Design the upper tail shell of a spreading drone, 20,000 a year. It keeps rain off the power board and hoods both rear arm hinges.

Origin at the rear cross beam's centre, x aft, z up along the hinge pins, which lean 6 degrees aft.
- Beam: rim at z = 32, M4 threads at (-12.5, ±128).
- Lower shell: meets yours at z = 32, screwed from below at (98, ±26).
- Battery connector: 24 x 82 mm, centred at x = -2, standing to z = 72. A foam seal 3 mm thick lies on its ledge at z = 61.8 and wants squeezing by a third.
- Two antennas, 48 mm across, on flat seats square to z at (9, ±152, 76): M3 screws 24 mm apart along x, lead in the middle.
- Hinge pins: at (-14.4, ±218.7), heads up to z = 43. The arms swing beneath.
- Side beams: arrive from the front between y = ±170 and ±192, rising aft at 17 degrees, and end at x = -27, where they reach from z = -48 to 31.5; hide their ends.

Sun, fertiliser and hosing.

Years of sun point to ASA, injection-moulded at 2.2 mm. The edge can't be flat: it sits on the beam at z = 32, rises to 46 over the hinges, which clears the pin heads by 3 mm, and drops in cheeks beside the side beams. The mould therefore parts on a step.

The middle roof's inner face lies at z = 63.8, so the 3 mm seal is squeezed to 2. The connector's opening has 0.8 mm of clearance all round. The hinge hoods top out at z = 76 and serve as the antenna seats.

Water will enter the hoods with the arms, so a thin rib on each side stands on the beam's walls to shut the board's bay off from the hinge. There is no gasket on that line, so a direct jet may still get past. Nor does the beam carry the whole line: from its aft wall at x = 53 to the cover's own wall at x = 65 the rib hangs over the hollow lower shell, where water could pass beneath it to the board. The lower shell's designer is therefore asked for a wall under that stretch on each side, from (53, ±165) at the beam to (65, ±155) at the shell's own side. It rises from the floor to z = 32, and is 1.2 mm thick at the top, like the rib's edge. The rib also cuts across an open corner inside the beam, from x = 43 to 49, where a hole about 5 mm across on the hinge's side would lead down to the board's bay. The beam's designer is asked to cast that corner solid, up to z = 32. The model below draws the cover alone, to suit both; without them the bay stays open to the hinge.

Deep wells bring the M4 heads down to 2.5 mm of plastic on the beam, and two posts take the lower shell's screws.

The part in build123d (millimetres):

```python
"""Tail cover. Hoods cover the hinges, and cheeks the ends of the side beams."""

import math
from build123d import *

def tan(a):
    return math.tan(math.radians(a))


SIDES = (1, -1)
X = (1, 0, 0)
Z = (0, 0, 1)
NY = (0, -1, 0)
CUT = Mode.SUBTRACT
SHUT_DRAFT = 3  # of open ends and steps, where a mould's halves shut on each other
SIDE_Y = 170
SIDE_W = 22
SIDE_OUT = SIDE_Y + SIDE_W
BEAM_HALF = 32
BEAM_X = 25
BOARD_SCREWS = [(x, s * 58) for x in (-2, 76) for s in SIDES]
WING_SCREWS = [(-12.5, s * 128) for s in SIDES]
SHELL_BLEND, SHELL_WALL = 10, 2.2
COVER_BACK, COVER_BACK_HALF = -BEAM_X - 1, 121  # the cover's back wall comes down on the cross beam's rim
NOSE = [(-21, 112, 32), (95, 112, 32), (204, 60, 32), (2, 88, 108), (60, 88, 108), (-14, 88, -67), (80, 88, -67), (160, 50, -67)]
SNOUT = [(95, 112, 32), (204, 60, 32), (80, 101, 62), (201, 56, 57)]
BROW = [(84, 104, 44), (156, 62, 44), (58, 86, 106), (140, 54, 100)]
PEDESTAL = [(14, 56, 70), (122, 56, 70), (32, 42, 134), (102, 42, 134)]
TAIL = [(-21, 112, 32), (62, 112, 32), (104, 66, 32), (-19, 96, 56), (52, 96, 56), (86, 58, 56), (-17, 98, -60), (55, 98, -60), (84, 62, -60)]
WING = [(-17, 184, 32), (6, 184, 32), (40, 160, 32), (-16, 180, 38), (4, 180, 38), (36, 158, 38)]
KNUCKLE = [(-16.5, 60, 32), (57, 60, 32), (57, 182, 32), (4, 224, 32), (-16.5, 224, 32), (-15.5, 122, 66), (34, 122, 66), (34, 176, 66), (-2, 208, 66), (-15.5, 208, 66),
           (12, 108, -58), (52, 108, -58), (52, 180, -58), (2, 218, -58), (-8, 218, -58)]  # round each rear hinge
CHEEK = [(-90, 139, -90), (-20, 139, -90), (-90, 195.5, -90), (-20, 195.5, -90), (-87, 141, 42), (-87, 193.5, 42), (-58, 146, 62), (-58, 186, 62), (-6, 141, 60), (-6, 193, 60)]
CHEEK_EDGE, HOOD_Y, HOOD_Z = [(-104, -60), (-84, -78), (-44, -68), (-32.5, -54), (-27, 50)], 169, 46
RTK_AT = (9, 152, 76)
TIP_SCREWS = {"front": [(190, s * 30) for s in SIDES], "rear": [(98, s * 26) for s in SIDES]}
CONNECTOR_X = BOARD_SCREWS[0][0]
CONNECTOR_HALF = (12, 41)


def both_sides(half):
    """A counter-clockwise outline from its half on +y."""
    return [*half, *((x, -y) for x, y in half[::-1])]


def oblong(x0, x1, y0, y1):
    return [(x0, y0), (x1, y0), (x1, y1), (x0, y1)]


def outline(corners, radius=0, inset=0):
    """A sketch of a polygon with round corners, moved in by inset."""
    if sum(a[0] * b[1] - b[0] * a[1] for a, b in zip(corners, corners[1:] + corners[:1])) < 0:
        corners = corners[::-1]
    moved = []
    for a, b, c in zip(corners[-1:] + corners, corners, corners[1:] + corners[:1]):
        p, q = (Vector(b) - Vector(a)).normalized(), (Vector(c) - Vector(b)).normalized()
        moved.append((Vector(b) + Vector(Z).cross(p + q) * (inset / (1 + p.dot(q))), radius - math.copysign(1, p.cross(q).Z) * inset))
    with BuildSketch() as sketch:
        Polygon(*((at.X, at.Y) for at, _ in moved), align=None)
        for at, r in moved if radius else ():
            fillet(sketch.vertices().sort_by_distance(at)[0], r)
    return sketch.sketch.face()


def prism(corners, z0, z1, draft=0, radius=0, inset=0, on=Plane.XY):
    """An outline drawn from z0 to z1, narrowing by its draft."""
    ends = [on * Pos(0, 0, z) * outline(corners, radius, inset + abs(z - z0) * tan(draft)) for z in (z0, z1)]
    return Solid.make_loft([end.outer_wire() for end in ends], ruled=True)


def pad(*sizes, mode=Mode.ADD, **words):
    add(prism(*sizes, **words), mode=mode)


def pocket(*sizes, **words):
    pad(*sizes, mode=CUT, **words)


def peg(at, d, z0, z1, draft=0, on=Plane.XY):
    """A round of d at z0, narrowing toward z1 by its draft."""
    base = Plane(on.from_local_coords((*at, z0)), on.x_dir, on.z_dir * math.copysign(1, z1 - z0))
    high = abs(z1 - z0)
    return Solid.make_cone(d / 2, d / 2 - high * tan(draft), high, base) if draft else Solid.make_cylinder(d / 2, high, base)


def bosses(spots, *sizes, mode=Mode.ADD, **words):
    add([peg(at, *sizes, **words) for at in spots], mode=mode)


def bores(*sizes, **words):
    bosses(*sizes, mode=CUT, **words)


SIDE_VIEW = Plane(origin=(0, 0, 0), x_dir=X, z_dir=NY)


def faceted(corners, blend):
    """The convex body through the corners, grown by blend so that every edge is a round."""
    with BuildPart() as body:
        ConvexPolyhedron(corners)
        offset(amount=blend, kind=Kind.ARC)
    return body.part.solid()


def mirrored(corners):
    return [(x, s * y, z) for x, y, z in corners for s in SIDES]


SHELL = {"front": [(mirrored(NOSE), 0, 0), (mirrored(WING), 0.6, 3), (mirrored(BROW), 0, 3), (mirrored(PEDESTAL), 0, 3), (mirrored(SNOUT), 0.6, 0)],
         "rear": [(mirrored(TAIL), 0, 0), *(([(x, s * y, z) for x, y, z in corners], 0, 0) for corners in (KNUCKLE, CHEEK) for s in SIDES)]}  # each body's corners, set-back and root radius
RTK_SCREWS = [(s * 12, 0) for s in SIDES]


def shell_body(bodies, inset):
    with BuildPart() as body:
        for corners, back, root in bodies:
            add(faceted(corners, SHELL_BLEND - inset - back))
            if root:
                fillet(body.edges(Select.NEW), root + inset)
    return body.part.solid()


def under_tail_cover():
    """The room for the frame and the swinging arms."""
    (_, low), *_, (_, high) = CHEEK_EDGE
    with BuildPart() as room:
        pad([(-200, low), *CHEEK_EDGE, (200, high), (200, -200), (-200, -200)], -300, 300, on=SIDE_VIEW)
        pocket(oblong(-200, 200, -300, 300), HOOD_Z, high)
        pocket(oblong(-200, 200, -HOOD_Y, HOOD_Y), BEAM_HALF, high, -SHUT_DRAFT)
        pocket(oblong(-10, 52, -HOOD_Y - 9, HOOD_Y + 9), BEAM_HALF, high, -SHUT_DRAFT)  # round the bay's partition
        pad(oblong(-200, 0, -SIDE_OUT - 0.5, SIDE_OUT + 0.5), BEAM_HALF, -200, -SHUT_DRAFT)
    return room.part


def partition(line, z0, z1, side):
    """A rib along a line of points, which thickens from z0 to z1."""
    spots = [Vector(x, side * y) for x, y in line]
    return [prism(oblong(-0.4, (b - a).length + 0.4, -0.6, 0.6), z0, z1, -0.55, on=Plane(a, b - a, Z)) for a, b in zip(spots, spots[1:])]


def behind_cover(inset):
    return prism(oblong(-60, COVER_BACK, -COVER_BACK_HALF, COVER_BACK_HALF), BEAM_HALF, 70, -SHUT_DRAFT, 0, -inset)


def upper_shell(end, ribs=()):
    """Hollows the cover, with wells for its own screws and posts for the lower shell's."""
    posts = [*(peg(at, 12.5, BEAM_HALF, 110, -1) for at in WING_SCREWS), *(peg(at, 6.4, BEAM_HALF, 110, -0.6) for at in TIP_SCREWS[end])]
    add(shell_body(SHELL[end], 0) - behind_cover(0))
    add((room := shell_body(SHELL[end], SHELL_WALL)) - [behind_cover(SHELL_WALL), *posts, *ribs], mode=CUT)
    bores(WING_SCREWS, 8.6, BEAM_HALF + 2.5, 110, -1)
    bores(WING_SCREWS, 4.5, BEAM_HALF, BEAM_HALF + 2.5)
    add([peg(at, 2.9, BEAM_HALF, BEAM_HALF + 30, 0.5) & room for at in TIP_SCREWS[end]], mode=CUT)


CONNECTOR_PLAN = both_sides([(CONNECTOR_X + s * CONNECTOR_HALF[0], CONNECTOR_HALF[1]) for s in SIDES])
BAY_WALL = [(-26, 127), (-19, 165.5), (42, 173.5), (66, 154)]  # between the board's bay and the hinge; needs the cross beam's corner solid from x = 43 to 49, and a wall of the lower shell under it from x = 53

with BuildPart() as cover:
    upper_shell("rear", [rib for s in SIDES for rib in partition(BAY_WALL, BEAM_HALF, 90, s)])
    add(under_tail_cover(), mode=CUT)
    pocket(CONNECTOR_PLAN, 62, 70, 0, 3, -0.8)  # the battery connector stands through this
    x, y, z = RTK_AT
    for s in SIDES:
        bores([(x + dx, s * y + dy) for dx, dy in RTK_SCREWS], 3.4, z - 4, z)
        bores([(x, s * y)], 12, z - 4, z)

result = cover.part
```
